Main case of an outdoor electric actuator, 20,000 a year. Datum: screw axis, and the seam with the rear cover; sizes in mm, y up.
- Cover: M5 screws at (±29.5, 93.5) and (±33, 21.5); 6 mm dowels at (±26.3, -30), reaching 29 ahead.
- Tube carrying the rod: end 42.2 ahead of the seam, 58 wide, y -27 to 21.5, with a 30 wide ridge up to 26.5. M5 ports at (±24, 17) and (±24, -19). Its 1.6 gasket needs a quarter squeeze.
- Motor: 52 diameter at (5, 72.1), 20 to 128 ahead.
- Control board, upright: x -23.8 to -22.2, y 33 to 86, 5 to 128 ahead.
- Two cord sockets, bores 14.5 at (±17.3, 63.4), and an M12 vent at (0, 86), in a wall 151 ahead. Plugs stay wet, the rest dry. Each socket's ear takes an M3 screw, at (±6.1, 66.1).
- Front panel over the plugs: 2 thick, its hooks snap into the bay's sides at y 74, 154 to 157 ahead.
- Through the face that takes the tube pass the ball nut's guide, x ±19.35 and y -23.85 to 18.35, with a magnet pocket on top that reaches y 19.85 at x 1.5 to 8.5, and a limit board, x ±11.2 and y 22 to 23.6.
- Clip for the sockets' leads: M3 screw at (15.3, 26.3), its seat 29 ahead.
- Two 6.9 cords run rearward over the top.
- Loads: 11.9 N m brake torque, 2,100 N thrust.
- Whole case within 85 × 165.

The case must join tube, motor, sockets and cords, and keep one bay wet and the rest dry. That is too much shape to mill 20,000 times a year, so it is a zinc die casting with 3 mm walls and 0.5° draft, powder coated. The walls are thinner in places: 2.4 mm at the plug bay's sides, about 1.5 mm beside the slots under the cords, and about 1 mm at the edge of the front panel's rebate.

A hood reaches forward over the tube and covers the motor, with a tunnel below for the tube's ridge. The face that takes the tube is 4 mm thick. Four lugs on it centre the tube, and four lands 1.2 mm high stop the 1.6 mm gasket at a quarter squeeze.

At the nose a walled bay takes the plugs. Two grooves on top carry the cords, and pairs of ribs 6.2 mm apart pinch their 6.9 mm. Inside, a slotted rib with a funnel catches the board's front corner as the drive slides in.

Socket bores, threads, dowel holes and two nicks for the front panel's hooks are machined after casting. The dowel holes are 6.1 mm, a loose fit.

The model, in build123d:

```python
"""Housing. X runs across, Y up from the screw's axis and Z rearward from the seam, so places ahead of the seam have negative z."""

from functools import cache
from math import cos, radians, sin, sqrt, tan
from build123d import *

WIDE, TOP, BOTTOM = 76.2, 109, -38.5
WAIST_Y, SIDE_R, CROWN_R, FALL = 35, 650, 125, 1.4  # barrelled sides; a crowned top that falls toward the nose
WALL = 3
FACE_WALL = 4
PANEL_T = 2
DRAFT = 0.5
SQUEEZED = 1.2
FACE_Z, HOOD_Y = -41, 22.5  # the face that takes the tube; underside of the hood
NOSE_Z, NOSE_Y, NOSE_R, NOSE_LEAN, NOSE_ROUND = -179, 40, 140, 12, 14
BAND, BAND_DEEP, EDGE = 18, 3.5, 2  # bevelled band round the tube; bevel round the sides
SCREW_M = 5
SCREW_THREAD = 14
BOARD_M = 3
SMALL_THREAD = 7.5
COVER_SCREWS = [(side * x, y, z) for x, y, z in ((29.5, 93.5, 33.5), (33, 21.5, 43.5)) for side in (1, -1)]
CABLE_D, GROOVE_X, GROOVE_Y = 7, 26.5, 103.5
GRIP_GAP = 6.2
GRIP_R = 1.3
GRIP_ZS = (-123.5, -101, -40, -16.5)
BAY_Z, BAY_X, BAY_Y = -151, 27, 52  # plug bay behind the front panel
PANEL_Y = 49.5
PANEL_X = 29
CATCH_Y = 74
CATCH_Z = -157
CATCH_X = 28.1
CATCH_D = 16
CATCH_W = 3
CATCH_RUN = 1
DIVE_R = 26
DIVE_LEAN = 14
DIVE_RUN = 12
PLUG_AXIS = 8.5
SOCKET_BORE, VENT_M, VENT_XY, PORT_L = 14.5, 12, (0, 86), 7
EAR = 11.5
TUBE_W = 58
TUBE_TOP = 21.5
TUBE_BOTTOM = -27
RIDGE_W = 30
RIDGE_Y = 26.5
PORT_X, PORT_YS = 24, (17, -19)
TUBE_WALL = 3
PORT_BOSS = 4.5
PORT_REACH = 9
PORT_M = 5
PORTS = [(side * PORT_X, y) for y in PORT_YS for side in (1, -1)]
TRACK_X, TRACK_TOP, TRACK_BOTTOM = PORT_X - PORT_BOSS, TUBE_TOP - TUBE_WALL, TUBE_BOTTOM + TUBE_WALL
SLOT_W, SLOT_Y, SLOT_H = 23, 22, 2  # for the limit board
PLATE_Z = -20
DOWELS = [(26.3, -30), (-26.3, -30)]
DOWEL_D = 6
DOWEL_CLEAR = 6.1
DOWEL_Z = -29
PCB_T = 1.6
BOARD_X = -22.2
BOARD_Y = 33
BOARD_Z = -5
BOARD_L = 123
BOARD_SLOT = 9
CLAMP_XY = (15.3, 26.3)
CLAMP_Z = -29
CLAMP_W = 7
LOW = (Align.CENTER, Align.CENTER, Align.MIN)
CUT = Mode.SUBTRACT
SLOPE = tan(radians(DRAFT))
DIVE_Z = BAY_Z - PLUG_AXIS + DIVE_R
DIVE_Y = GROOVE_Y + DIVE_Z * tan(radians(FALL))
SOCKETS = [(side * (GROOVE_X - (DIVE_R + DIVE_RUN) * sin(radians(DIVE_LEAN))), DIVE_Y - (DIVE_R + DIVE_RUN) * cos(radians(DIVE_LEAN))) for side in (1, -1)]
SOCKET_TURNS = [180 - DIVE_LEAN, DIVE_LEAN]  # the way that each ear points, square to its cord
EARS = [(x + EAR * cos(radians(turn)), y + EAR * sin(radians(turn))) for (x, y), turn in zip(SOCKETS, SOCKET_TURNS)]


def rounds(places, d, z0, z1, draft=0, mode=Mode.ADD):
    """Bosses or holes along Z: d across at z0, widening by draft toward z1."""
    ends = sorted([(z0, d / 2), (z1, d / 2 + abs(z1 - z0) * tan(radians(draft)))])
    with Locations(*[(p[0], p[1], ends[0][0]) for p in places]):
        if draft:
            Cone(ends[0][1], ends[1][1], abs(z1 - z0), align=LOW, mode=mode)
        else:
            Cylinder(d / 2, abs(z1 - z0), align=LOW, mode=mode)


def pad(x0, x1, y0, y1, z0, z1, draft=DRAFT, r=1, mode=Mode.ADD):
    """A round-cornered pad or pocket along Z, widening by draft toward z1."""
    with BuildSketch(mode=Mode.PRIVATE) as start:
        RectangleRounded(abs(x1 - x0), y1 - y0, r)
    grow = abs(z1 - z0) * tan(radians(draft))
    with BuildSketch(mode=Mode.PRIVATE) as end:
        RectangleRounded(abs(x1 - x0) + 2 * grow, y1 - y0 + 2 * grow, max(r + grow, 0.3))
    loft([s.sketch.moved(Pos((x0 + x1) / 2, (y0 + y1) / 2, z)) for s, z in ((start, z0), (end, z1))], ruled=True, mode=mode)


def drilled(places, d, z0, z1):
    """Blind holes from z0 to z1 that end in the drill's point."""
    way = 1 if z1 > z0 else -1
    with Locations(*[(p[0], p[1]) for p in places]):
        with Locations(Location((0, 0, z1), (90 - 90 * way, 0, 0))):
            Cone(d / 2, 0, 0.3 * d, align=LOW, mode=CUT)
    rounds(places, d, z0, z1, mode=CUT)


def corners(places, r, z0, z1, draft=DRAFT):
    """Cuts round each place and out to the nearest corner: a recess in a piece, a boss in a room."""
    for x, y, *more in places:
        side, up = (1 if x > 0 else -1), (1 if y > 0 else -1)
        pad(x - side * r, x + side * 20, *sorted((y - up * r, y + up * 25)), z0, z1, draft, r, CUT)


def flank(y):
    """Half the width of the case at its seam."""
    return WIDE / 2 - (y - WAIST_Y) ** 2 / (2 * SIDE_R)


def case_outline(inset=0, rise=0):
    shoulder = TOP + rise - CROWN_R + sqrt(CROWN_R**2 - flank(GROOVE_Y) ** 2)
    with BuildSketch(mode=Mode.PRIVATE) as outline:
        with BuildLine():
            for s in (1, -1):
                ThreePointArc(*[(s * flank(y), y) for y in (BOTTOM, WAIST_Y, shoulder)])
            ThreePointArc((flank(shoulder), shoulder), (0, TOP + rise), (-flank(shoulder), shoulder))
            Line((flank(BOTTOM), BOTTOM), (-flank(BOTTOM), BOTTOM))
        make_face()
        if inset:
            offset(amount=-inset, kind=Kind.INTERSECTION)
    return outline.sketch


def side_edges(part):
    """The edges round the two barrelled sides, all but the seam."""
    sides = [f for f in part.faces() if abs(f.normal_at().X) > 0.95]
    return [e for f in sides for e in f.edges() if abs(e.center().Z) > 2]


@cache
def hood_form(inset=0):
    """The housing's outer form, or the same so much further in."""
    radius = lambda y, lean: NOSE_R - inset - abs(y - NOSE_Y) * tan(radians(lean))
    axis_z = NOSE_Z + NOSE_R
    with BuildPart() as form:
        add(mirror(Solid.extrude_taper(case_outline(inset, 3).face(), (0, 0, 10 - NOSE_Z), DRAFT), Plane.XY, mode=Mode.PRIVATE))
        with Locations((0, TOP - CROWN_R, 0)):
            Cylinder(CROWN_R - inset, -3 * NOSE_Z, rotation=(-FALL, 0, -90), mode=Mode.INTERSECT)
        with BuildSketch(Plane.ZY):  # the nose leans back, and is tucked in below its crease
            Polygon((axis_z, -40), (axis_z + radius(-40, 4), -40), (axis_z + radius(NOSE_Y, 0), NOSE_Y), (axis_z + radius(120, NOSE_LEAN), 120), (axis_z, 120), align=None)
        revolve(axis=Axis((0, 0, axis_z), (0, 1, 0)), mode=Mode.INTERSECT)
        fillet(form.edges().filter_by(lambda e: e.center().Z < BAY_Z and abs(e.center().X) < 1).sort_by(Axis.Y)[-1], NOSE_ROUND - inset)
        if not inset:
            chamfer(side_edges(form.part), EDGE)
    return form.part


def under_hood(y, z, r, half_width):
    """The room under the hood and ahead of the gear case."""
    with BuildPart() as room:
        with BuildSketch(Plane.ZY):
            Polygon((z, -50), (z, y), (z - 160, y + 160 * SLOPE), (z - 160, -50), align=None)
            if r:
                fillet(vertices().group_by(Axis.X)[-1].sort_by(Axis.Y)[-1], r)
        extrude(amount=half_width, both=True)
    return room.part


def band(inset):
    """What the bevelled band takes off both sides and the bottom of the gear case."""
    rise = BAND_DEEP / BAND
    side = Pos(WIDE / 2 - BAND_DEEP - inset - 0.4, HOOD_Y, FACE_Z) * Rot(0, 0, -3) * Rot(0, 0.6, 0)
    with BuildPart() as cut:
        for out in (-3, 2 * BAND):
            with BuildSketch(Plane(side * Plane.ZY.offset(-out * rise).location)):
                with Locations((-110, -60)):
                    RectangleRounded(220 + 2 * out, 120 + 2 * out, 6 + out)
        loft(ruled=True)
        mirror(about=Plane.YZ)
        with BuildSketch(Plane.ZY):
            Polygon(*[(FACE_Z + BAND - run, BOTTOM + inset + 0.2 + run * rise) for run in (-20, 30)], (FACE_Z + BAND - 30, BOTTOM - 10), align=None)
        extrude(amount=WIDE, both=True)
    return cut.part


def panel_outline(gap):
    """The front panel's outline, as a prism from the bay's wall forward."""
    with BuildPart() as prism:
        with BuildSketch(Plane.XY.offset(BAY_Z - 0.3 + gap)):
            Polygon(*[(s * (PANEL_X - 0.3 + gap + up * 0.028), PANEL_Y + 0.3 - gap + up) for s, up in ((-1, 0), (1, 0), (1, 70), (-1, 70))], align=None)
            fillet(vertices().group_by(Axis.Y)[0], 8 + gap)
        extrude(amount=-40, taper=-1)
    return prism.part


def groove_plane(side):
    return Plane((side * GROOVE_X, GROOVE_Y, 0), (1, 0, 0), (0, tan(radians(FALL)), 1))


@cache
def cable_grooves():
    with BuildPart() as dip:  # at the front the groove dips toward its plug
        with BuildSketch(Plane.ZX.offset(DIVE_Y - DIVE_R / 2 - 2)):
            with Locations((DIVE_Z - DIVE_R / 2 + 2, GROOVE_X - 1.2)):
                RectangleRounded(DIVE_R - 3, CABLE_D + 1.6, 1)
        extrude(amount=DIVE_R + 4, taper=-1.5)
        with Locations((GROOVE_X, DIVE_Y - DIVE_R, DIVE_Z + 1)):
            Cylinder(DIVE_R - CABLE_D / 2 - 0.3, 2 * CABLE_D, rotation=(0, 90, 0), mode=CUT)
    with BuildPart() as grooves:
        with BuildSketch(groove_plane(1).offset(2)):
            add(groove_section())
        extrude(amount=BAY_Z + 4)
        add(dip.part)
        with BuildSketch(Plane.ZX.offset(COVER_SCREWS[0][1] - 1.5)):  # a slot under the cable cores out the screw's long boss
            with Locations((DIVE_Z - 15, GROOVE_X + 1.6)):
                RectangleRounded(-DIVE_Z - 7, 2.8, 1, align=(Align.MIN, Align.CENTER))
        extrude(amount=13, taper=-2)
        with Locations(*[(GROOVE_X + s * (GRIP_GAP / 2 + GRIP_R), GROOVE_Y, z) for s in (1, -1) for z in GRIP_ZS]):
            Cone(GRIP_R + 0.3, GRIP_R - 0.3, 34, rotation=(-90, 0, 0), mode=CUT)
        mirror(about=Plane.YZ)
    return grooves.part


def groove_section():
    with BuildSketch(mode=Mode.PRIVATE) as groove:
        with BuildLine():
            Polyline((-CABLE_D / 2, 0), (-CABLE_D / 2 - 0.4, 16), (CABLE_D / 2 + 0.4, 16), (CABLE_D / 2, 0))
            ThreePointArc((CABLE_D / 2, 0), (0, -CABLE_D / 2), (-CABLE_D / 2, 0))
        make_face()
    return groove.sketch


@cache
def housing_room():
    """The dry inside of the housing, less its ribs and bosses."""
    inner_z, far = FACE_Z + FACE_WALL, NOSE_Z - 2
    with BuildPart() as room:
        add(hood_form(WALL))
        add(under_hood(HOOD_Y + WALL, inner_z, 0, WIDE), mode=CUT)
        add(band(WALL), mode=CUT)
        pad(-RIDGE_W / 2 - 4, RIDGE_W / 2 + 4, 0, RIDGE_Y + 0.8 + WALL, inner_z, far, r=4, mode=CUT)
        pad(-BAY_X - 2.4, BAY_X + 2.4, BAY_Y - WALL, 130, BAY_Z + WALL, far, 1.2, 7, CUT)
        corners(COVER_SCREWS[:2], 4.5, 0, far)
        rounds(COVER_SCREWS[2:], 9, 0, far, DRAFT, CUT)
        for side in (1, -1):  # under the grooves and their dips
            with Locations(groove_plane(side).location * Pos(0, 0, 1) * Rot(0, 180 + side * 0.8, 0)):
                Cylinder(CABLE_D / 2 + WALL - 0.3, -BAY_Z, align=LOW, mode=CUT)
            pad(side * 17.8, side * WIDE, DIVE_Y - 7.5, 120, DIVE_Z + 3.8, far, 1.5, 3, CUT)
            pad(side * 18, side * WIDE, DIVE_Y - 14, 120, DIVE_Z - 5, far, 2, 5, CUT)
            pad(side * 18, side * WIDE, CATCH_Y - 4, 120, BAY_Z + WALL, far, 2, 2, CUT)
        corners(DOWELS, 5, PLATE_Z - 0.5, inner_z - 2, 2)
        rounds(SOCKETS, SOCKET_BORE + 5.5, BAY_Z + PORT_L, BAY_Z, 3, CUT)
        rounds(EARS, 2.5 * BOARD_M, BAY_Z + SMALL_THREAD + 5, BAY_Z, 2, CUT)
        rounds([VENT_XY], VENT_M + 6, BAY_Z + PORT_L, BAY_Z, 3, CUT)
        rounds([CLAMP_XY], CLAMP_W, CLAMP_Z, inner_z - 1, 1.5, CUT)
        slot_z, slot_x = BOARD_Z - BOARD_L, BOARD_X - PCB_T / 2  # a slotted rib with a funnel takes the board's front corner
        pad(slot_x - 2.8, slot_x + 2.8, HOOD_Y, BOARD_Y + 4, slot_z + BOARD_SLOT, far, mode=CUT)
        pad(slot_x, -RIDGE_W / 2, HOOD_Y, RIDGE_Y + 3.3, slot_z + BOARD_SLOT, far, mode=CUT)
        for start, draft in ((-0.7, 2), (BOARD_SLOT - 5, 14)):
            pad(slot_x - 0.95, slot_x + 0.95, BOARD_Y - 0.3, BOARD_Y + 7, slot_z + start, slot_z + BOARD_SLOT + 0.5, draft, 0.4)
    return room.part


def tube_seat(z, way):
    """Four lugs centre the cover tube, and four lands take the screws' force off its gasket."""
    x = TUBE_W / 2 - TUBE_WALL - 0.25
    for side in (1, -1):
        for y, inward in zip(PORT_YS, (-1, 1)):
            span = lambda near, far: sorted((y + inward * near, y + inward * far))
            pad(side * (TRACK_X + 0.3), side * x, *span(0.3, PORT_REACH + 0.6), z, z + way * SQUEEZED, -2, 0.5)
            pad(side * (x - 1.5), side * x, *span(PORT_REACH + 0.25, PORT_REACH + 3.25), z, z + way * 3.5, -2, 0.6)
    rounds(PORTS, PORT_M + 0.9, z, z + way * SQUEEZED, 2, CUT)


def passage(gap):
    """The way for the nut guide and the limit board through the housing's face and the gaskets."""
    with BuildSketch(mode=Mode.PRIVATE) as way:
        with Locations((0, TRACK_BOTTOM - gap)):
            Rectangle(2 * (TRACK_X + gap), TRACK_TOP - TRACK_BOTTOM + 2 * gap, align=(Align.CENTER, Align.MIN))
        Rectangle(SLOT_W + 2 * gap, SLOT_Y + SLOT_H + gap, align=(Align.CENTER, Align.MIN))
        fillet(vertices(), 0.5)
    return way.sketch


@cache
def housing_casting():
    with BuildPart() as seam:  # a fine line down the middle of the nose
        with Locations((0, 0, NOSE_Z)):
            Box(0.6, 2 * PANEL_Y, 10)
        add(hood_form().moved(Pos(0, 0, -0.2)), mode=Mode.INTERSECT)
    with BuildPart() as housing:
        add([hood_form(), seam.part])
        add(under_hood(HOOD_Y, FACE_Z, 6, WIDE), mode=CUT)
        add(under_hood(HOOD_Y, FACE_Z, 0, TUBE_W / 2 + 0.7), mode=CUT)
        add(band(0), mode=CUT)
        pad(-RIDGE_W / 2 - 0.8, RIDGE_W / 2 + 0.8, 0, RIDGE_Y + 0.8, FACE_Z, NOSE_Z - 2, mode=CUT)  # tunnel for the tube's ridge
        add(housing_room(), mode=CUT)
        add(panel_outline(0.3) - hood_form(PANEL_T), mode=CUT)
        pad(-BAY_X, BAY_X, BAY_Y, 130, BAY_Z, NOSE_Z - 2, 1, 6, CUT)
        add(cable_grooves(), mode=CUT)
        extrude(passage(0.2).moved(Pos(0, 0, FACE_Z + FACE_WALL)), -FACE_WALL, taper=1.5, mode=CUT)
        rounds(PORTS, 5.5, FACE_Z, FACE_Z + FACE_WALL, 2, CUT)
        rounds(COVER_SCREWS, SCREW_M - 1.2, 0, -SCREW_THREAD - 5, -1.3, CUT)
        rounds(DOWELS, DOWEL_D - 0.7, PLATE_Z, FACE_Z + FACE_WALL + 1, -1.5, CUT)
        rounds(SOCKETS, SOCKET_BORE + 1, BAY_Z, BAY_Z + 2, -20, CUT)  # lead-ins for the O-rings
        tube_seat(FACE_Z, -1)
    return housing.part


with BuildPart() as housing:
    add(housing_casting())
    rounds(COVER_SCREWS, SCREW_M, 0, -SCREW_THREAD, mode=CUT)
    drilled(COVER_SCREWS, SCREW_M - 0.8, 0, -SCREW_THREAD - 3)
    drilled(DOWELS, DOWEL_CLEAR, PLATE_Z, DOWEL_Z - 2.5)
    rounds(SOCKETS, SOCKET_BORE, BAY_Z, BAY_Z + PORT_L, mode=CUT)
    for places, z, way in ((EARS, BAY_Z, 1), ([CLAMP_XY], CLAMP_Z, -1)):
        rounds(places, BOARD_M, z, z + way * SMALL_THREAD, mode=CUT)
        drilled(places, BOARD_M - 0.5, z, z + way * (SMALL_THREAD + 2))
    rounds([VENT_XY], VENT_M, BAY_Z, BAY_Z + PORT_L, mode=CUT)
    with BuildSketch(Plane.XY.offset(CATCH_Z)):
        with Locations(*[(s * (CATCH_X - CATCH_D / 2), CATCH_Y) for s in (1, -1)]):
            SlotCenterToCenter(CATCH_RUN, CATCH_D, rotation=90)
    extrude(amount=CATCH_W, mode=CUT)

result = housing.part
```
